- Carries one end of the gas spring that helps lift a robot's arm; each end has such a pin, standing out of a casting on one side only.
- Casting: an iron boss with a flat face and a bore of 30 H7. There is solid metal for a seat up to 55 mm deep, and a vent behind it.
- Spring's eye: a spherical bearing with a 30 mm bore, 22 mm wide. It must stay at least 3 mm off the boss's face, swing freely, and come off for service.
- Pull: up to 25 kN, square to the pin, from changing directions. On one of the two castings it swings through nearly half a turn as the arm goes from end to end of its range, with about 20 kN either way.
- The pin must never work loose or turn in the casting.
- Indoors, dry.
- 600 a year.

The pin is a short cantilever, so the eye should sit as close to the casting as it may. A collar 3 mm high and 36 across sets that distance and also stops the pin as it is pressed in. The eye's middle is then 14.2 mm from the boss. 25 kN x 14.2 mm = 355 N m, which in a 30 mm pin makes 134 MPa. C45 bears that once without hardening, but not for good. Where the pull swings by half a turn, 20 kN makes 107 MPa to and fro, and unhardened C45 lasts only at some 100 to 145 MPa at the mouth of a press fit. A sharp corner between seat and collar would lower that further. Between collar and journal, 20 kN x 11.2 mm = 224 N m still makes 85 MPa to and fro, and a sharp corner may crack in hardening. So both corners have a radius of 0.5 mm, which the 0.6 mm chamfers of the casting's bore and of the eye's clear, and the pin is induction-hardened 2 mm deep before it is ground. That about doubles what it lasts at in the press fit, to 200 MPa or more. The radius under the collar raises the 107 MPa about 2.4 times, to some 260, and the hard skin bears over 400 to and fro. The hardening runs from the seat's end through both corners, and stops 3 mm short of the circlip groove, whose sharp corners might crack; the pin hardly bends there.

The seat is 46 mm long, three times the lever, to keep the pressure at its mouth low. It is ground to 30.04 mm, a firm press fit in the H7 bore, and goes in with retaining compound.

The journal is 29.95 mm, and the eye slides on by hand. A circlip groove 25.4 mm from the boss leaves the eye 0.4 mm of play. It lies beyond the eye, where the pin no longer bends.

It is turned in one piece and hardened; then seat and journal are ground.

The model, in FreeCAD:

```python
"""Balancer pin."""

import FreeCAD as App
import Part
from FreeCAD import Vector

LEAD_IN = 0.6
PILOT_PLAY = 0.05  # comes off each spigot
CLIP_PLAY = 0.1  # of a circlip in its groove

# Bore, outside, width
PIN_CLIP = (28.6, 35.6, 1.5)
BALANCER_EYE = (30, 70, 22)  # with its spherical plain bearing GE 30, ISO 12240
PIN_SEAT = 46
PIN_GRIP = 0.04
PIN_COLLAR = (36, 3)
PIN_ROOT = 0.5  # radius of the corners on both sides of the collar; the chamfers of the casting's bore and of the eye's clear it
PIN_END = 32
EYE_PLAY = 0.4
PIN_LANDS = (BALANCER_EYE[0] + PIN_GRIP, BALANCER_EYE[0] - PILOT_PLAY)
PIN_GROOVE = PIN_COLLAR[1] + BALANCER_EYE[2] + EYE_PLAY


# Induction-hardened 2 mm deep, from the seat's end to 3 mm short of the groove, and then ground
seat_r = PIN_LANDS[0] / 2
eye_r = PIN_LANDS[1] / 2
collar_r = PIN_COLLAR[0] / 2
collar_top = PIN_COLLAR[1]
groove_r = PIN_CLIP[0] / 2
groove_top = PIN_GROOVE + PIN_CLIP[2] + CLIP_PLAY

# The half section as points (radius, z)
outline = [
    (0, -PIN_SEAT),
    (seat_r - LEAD_IN, -PIN_SEAT),
    (seat_r, -PIN_SEAT + LEAD_IN),
    (seat_r, 0),
    (collar_r - LEAD_IN, 0),
    (collar_r, LEAD_IN),
    (collar_r, collar_top - LEAD_IN),
    (collar_r - LEAD_IN, collar_top),
    (eye_r, collar_top),
    (eye_r, PIN_GROOVE),
    (groove_r, PIN_GROOVE),
    (groove_r, groove_top),
    (eye_r, groove_top),
    (eye_r, PIN_END - LEAD_IN),
    (eye_r - LEAD_IN, PIN_END),
    (0, PIN_END),
]
points = [Vector(r, 0, z) for r, z in outline]
half = Part.Face(Part.makePolygon(points + points[:1]))
piece = half.revolve(Vector(0, 0, 0), Vector(0, 0, 1), 360)

roots = [e for e in piece.Edges
         if isinstance(e.Curve, Part.Circle)
         and round(e.CenterOfMass.z, 3) in (0, collar_top)
         and e.Curve.Radius < collar_r - 1]
piece = piece.makeFillet(PIN_ROOT, roots)

result = piece
Part.show(result)
```
